Every breaker space left empty in a panelboard must be blanked, one pole at a time. The inner cover has a long window for each column of breakers: 84 mm wide, in 1.5 mm painted steel with square edges. Spaces follow each other at 25 mm along it, and either neighbour may be a breaker or another blank.

The blank goes in from the front by hand, without tools or loose parts. It must sit tight on the cover without rattling. Live connections lie further back, so it must insulate and must not feed a fire. Within the window, 50 mm behind the cover's face is free.

Somebody may lean on it with 100 N. It works indoors at up to 40 °C. A panelboard leaves us with 13 of them, which makes 52,000 a year.

At 52,000 a year, with snaps and ribs wanted in one piece, this is an injection moulding. Flame-retardant polycarbonate insulates and is tough enough for clips that bend at each fitting.

The blank is 24.7 mm high, so neighbours at 25 mm pitch keep 0.3 mm between them. At each side a lip laps the window's edge by 1 mm and takes the push from the front. Behind it a V-shaped clip, 10 mm wide and, with the draft of its slot, about 1.1 mm thick, reaches 0.6 mm past the edge. The clip's barb bears on the sheet with a 30 degree slope. It stays slightly bent and so draws the lips onto the cover, which takes up play.

The face is 1.5 mm thick, lies sunk in the window and slopes up to its top edge. Alone it would break: 100 N over 84 mm gives 2,100 N mm, and on 9.3 mm³ that is 226 MPa. Two ribs, 7.5 mm deep behind it, bring this to about 50 MPa, below the 60 MPa or so at which polycarbonate yields.

The model, in CadQuery:

```python
"""Filler. Blanks one pole. It lies sunk in the window and slopes up to its top edge; at each end a lip rests on the cover, and a V clip presses on its back."""

import math
import cadquery as cq

SIDES = (-1, 1)
DRAFT, RIB_DRAFT = 1, 0.5  # degrees: of the clips' sides; of the ribs and the slots
RIB_R = 0.6
POLE = 25
FRONT_T = 1.5
WINDOW_W = 84
FILLER_W, FILLER_L, FILLER_T, FILLER_SLOPE = WINDOW_W - 0.4, POLE - 0.3, 1.5, 10
FILLER_LIP = 1  # laps the window's edge
FILLER_RIB_L, FILLER_RIB_T, FILLER_RIB_PITCH = 70, 1.1, 16
FILLER_CLIP_W, FILLER_CLIP_H, FILLER_CLIP_T, FILLER_CLIP_IN, FILLER_SLOT, FILLER_BARB = 10, 9, 1.2, 3, 1.6, 0.6
FILLER_RAMP, FILLER_RAMP_H, FILLER_STEP = 30, 0.5, 0.5  # the barbs' sloped faces keep the clips bent and draw the lips onto the cover


def outline(*corners):
    """A polygon that faces +z. A corner is (x, y), or (x, y, radius) if it is rounded."""
    face = cq.Face.makeFromWires(cq.Wire.makePolygon([cq.Vector(*corner[:2]) for corner in corners], close=True))
    for x, y, radius in (corner for corner in corners if len(corner) == 3):
        vertex = min(face.Vertices(), key=lambda v: (v.Center() - cq.Vector(x, y)).Length)
        face = face.fillet2D(radius, [vertex])
    return cq.Workplane("XY").add(face.outerWire()).toPending()


def along_y(section, y0, y1, draft=0):
    """Extrudes a section drawn in x and z. It has its full size at y1 and narrows toward y0."""
    return section.extrude(y1 - y0, taper=draft).rotate((0, 0, 0), (1, 0, 0), 90).translate((0, y1, 0))


def span(size, middle=0):
    return middle - size / 2, middle + size / 2


FILLER_FACE, FILLER_LIP_X, FILLER_BARB_X = -FRONT_T - 0.1, WINDOW_W / 2 + FILLER_LIP, WINDOW_W / 2 + FILLER_BARB
FILLER_BACK, FILLER_CLIP_Z, FILLER_CREST = FILLER_FACE - FILLER_T, FILLER_FACE - FILLER_CLIP_H, FILLER_FACE + FILLER_RAMP_H
FILLER_SLOT_X, FILLER_END = span(FILLER_SLOT, WINDOW_W / 2 - FILLER_CLIP_IN), FILLER_W / 2 - FILLER_CLIP_T


def filler_slot():
    """The room in the right clip and under the lip. It widens toward the filler's top edge."""
    (x0, x1), edge, tip, out = FILLER_SLOT_X, FILLER_W / 2, FILLER_BARB_X - FILLER_CLIP_T, FILLER_LIP_X + 2
    floor, roof, depth = FILLER_CLIP_Z + FILLER_CLIP_T, FILLER_BACK + 0.2, FILLER_L + 1
    ramp = [(FILLER_BARB_X - FILLER_RAMP_H / math.tan(math.radians(FILLER_RAMP)), FILLER_CREST), (FILLER_BARB_X, FILLER_FACE)]
    mouth = outline(
        (x0, roof, RIB_R), (x0, floor, RIB_R), (x1, floor, RIB_R), (tip - 0.1, FILLER_BACK), (tip, FILLER_CREST), *ramp, (out, FILLER_FACE), (out, 0),
        (edge, 0, RIB_R / 2), (edge, -FILLER_STEP), (FILLER_END, -FILLER_STEP, RIB_R), (FILLER_END, roof),
    ).offset2D(depth * math.tan(math.radians(RIB_DRAFT)), "intersection")
    return along_y(mouth, FILLER_L / 2 - depth, FILLER_L / 2, RIB_DRAFT)


half, wall, bend, gap = FILLER_L / 2, FILLER_END - FILLER_T, FILLER_CLIP_T + RIB_R, FILLER_END + 0.4
root, heel = (x + s * FILLER_CLIP_T for s, x in zip(SIDES, FILLER_SLOT_X))

# the right half
clip = along_y(
    outline((root - 0.2, FILLER_FACE), (root, FILLER_CLIP_Z, bend), (heel - 0.2, FILLER_CLIP_Z, bend), (FILLER_BARB_X - 0.1, FILLER_BACK),
            (FILLER_BARB_X, FILLER_FACE), (FILLER_BARB_X, FILLER_CREST), (gap, FILLER_CREST), (gap, FILLER_FACE)),
    *span(FILLER_CLIP_W),
).intersect(cq.Workplane("YX").rect(FILLER_CLIP_W, 2 * FILLER_W).extrude(-FILLER_CLIP_Z, taper=DRAFT))

panel = (
    cq.Workplane("YZ")
    .polyline([(-half, FILLER_BACK), (half - FILLER_SLOPE, FILLER_BACK), (half, FILLER_FACE), (half, FILLER_FACE + FILLER_T),
               (half - FILLER_SLOPE, FILLER_FACE), (-half, FILLER_FACE)])
    .close()
    .extrude(FILLER_END)
)
filler = (
    clip.union(panel)
    .edges(cq.selectors.BoxSelector((root - 1, -FILLER_CLIP_W, FILLER_BACK - 0.1), (root, FILLER_CLIP_W, FILLER_FACE - 0.1)))
    .fillet(RIB_R)
)

lip = along_y(
    outline((wall, FILLER_FACE), (FILLER_END, FILLER_FACE), (gap, FILLER_FACE / 2), (FILLER_LIP_X, FILLER_FACE / 2), (FILLER_LIP_X, FILLER_LIP, RIB_R),
            (wall + FILLER_LIP, FILLER_LIP, RIB_R)),
    -half, half,
)
filler = (
    filler.union(lip)
    .edges()
    .filter(lambda e: wall - 0.1 < e.Center().x < wall + FILLER_LIP / 2 and e.Length() > FILLER_SLOPE and e.Center().z > FILLER_BACK)
    .fillet(RIB_R)
    .cut(filler_slot())
    .mirror("YZ", union=True)
)

# these bear a thumb's push
rib_z = FILLER_FACE - 0.3
ribs = (
    cq.Workplane("YX", origin=(0, 0, rib_z))
    .rarray(FILLER_RIB_PITCH, 1, 2, 1)
    .rect(FILLER_RIB_T, FILLER_RIB_L)
    .extrude(rib_z - FILLER_CLIP_Z, taper=RIB_DRAFT)
)
filler = (
    filler.union(ribs)
    .edges()
    .filter(lambda e: abs(e.Center().x) < FILLER_RIB_L / 2 + 0.5
            and abs(abs(e.Center().y) - FILLER_RIB_PITCH / 2) < FILLER_RIB_T
            and FILLER_BACK - 0.1 < e.Center().z < rib_z)
    .fillet(RIB_R)
)

result = filler
```
